This short strut repeats through a welded load frame of stainless tube. One design should serve all eight places.

- It joins two parallel round tubes, each 28 mm in diameter with a 1.5 mm wall.
- Their axes are 170 mm apart. In four places the strut lies level; in the other four it leans, 150 mm across and 80 mm up.
- It meets both tubes at a right angle.
- Worst load: 1,600 N along its length, in the leaning places.
- Indoors, bare metal, wiped clean.
- 320 a year.

The leaning places span √(150² + 80²) = 170 mm, the same as the level ones, so one length fits all eight. The load is small: 1,600 N on 125 mm² of 28 × 1.5 tube is 13 MPa. I use that tube in 304 because it matches its neighbours for welding and is already on the saw.

Each end is coped with a 28 mm hole cutter, so it saddles the other tube and needs only a narrow weld. A full cope would run out to feather edges at its sides, which burn away. The tips are therefore cut off 7 mm short of the other tube's axis, and the strut is 156 mm long from tip to tip.

Welded all round at both ends, the tube would be sealed, and hot air would blow through the last of the weld. A 5 mm hole, drilled across through both walls 24 mm from one axis, lets it out.

The part in CadQuery (millimetres):

```python
"""Rung."""

import cadquery as cq

TUBE_D, TUBE_WALL, COPE_SETBACK = 28, 1.5, 7  # a coped end stops this far short of the other tube's axis
TUBE_R = TUBE_D / 2
RUNG_VENT, RUNG_VENT_X = 5, 24  # lets the air out as the tube is welded shut
SILL_Y = 85

length = 2 * SILL_Y
start, end = COPE_SETBACK, length - COPE_SETBACK

# Each coped end saddles a tube along z whose axis crosses there.
copes = (
    cq.Workplane("XY")
    .pushPoints([(0, 0), (length, 0)])
    .circle(TUBE_R)
    .extrude(TUBE_D, both=True)
)

vent = (
    cq.Workplane("XZ")
    .center(RUNG_VENT_X, 0)
    .circle(RUNG_VENT / 2)
    .extrude(TUBE_D, both=True)
)

rung = (
    cq.Workplane("YZ")
    .workplane(offset=start)
    .circle(TUBE_R)
    .circle(TUBE_R - TUBE_WALL)
    .extrude(end - start)
    .cut(copes)
    .cut(vent)
)

result = rung
```
